Fourteen screw points in each cabinet, 2,100 a year, are to share one small block on acrylic sheet. Eight hold the edges of removable 6 mm side panels, whose 4.5 mm holes lie 10 mm from the sheet that the block stands on, with the screw parallel to that sheet. Four carry a cooling fan and two a lamp, with the screw square to the sheet and the fan, or the lamp's ears, 15 mm off it for air; the lamp's body hangs 10 mm below its ears, between the two blocks and 5 mm clear of the sheet. The fan's holes are 71.5 mm apart. Every M4 screw reaches 10 mm into the block, and a hand may pull on one panel screw with 50 N.

One block can serve every place if it may be cemented on its end or on any side. So it is square, 20 x 20 mm, with the M4 thread in the middle: whichever side is glued down, the screw lies 10 mm from the sheet, where the panels have their holes. Acrylic bonds to the acrylic sheet with solvent, and the blocks are routed from 15 mm stock.

Standing on end, the 15 mm length holds fan and lamp at their distance, and the screw stops 5 mm short of the sheet, so it cannot push the block off. The thread runs right through, so either end can face the screw. Ten millimetres of it is 2.5 diameters, ample in acrylic.

The hardest case is a pull on a panel. At 10 mm above a 20 x 15 mm joint, 50 N gives 50 x 10 / (20 x 15²/6) = 0.7 MPa, which the cement bears.

The model, in build123d:

```python
"""Cleat."""

from build123d import *

CLEAT, CLEAT_T = 20, 15


def about(middle, size):
    return middle - size / 2, middle + size / 2


def mid(span):
    return sum(span) / 2


def rect(u, v, r=0, mode=Mode.ADD):
    with Locations((mid(u), mid(v))):
        RectangleRounded(u[1] - u[0], v[1] - v[0], r, mode=mode) if r else Rectangle(u[1] - u[0], v[1] - v[0], mode=mode)


def slab(u, v, w, r=0, mode=Mode.ADD):
    with BuildSketch(Plane.XY.offset(w[0]), mode=Mode.PRIVATE) as s:
        rect(u, v, r)
    extrude(s.sketch, w[1] - w[0], mode=mode)


def holes(d, points=((0, 0),)):
    with Locations(*points):
        Hole(d / 2)


with BuildPart() as p:
    slab(about(0, CLEAT), about(0, CLEAT), (0, CLEAT_T))
    holes(4)

result = p.part
```
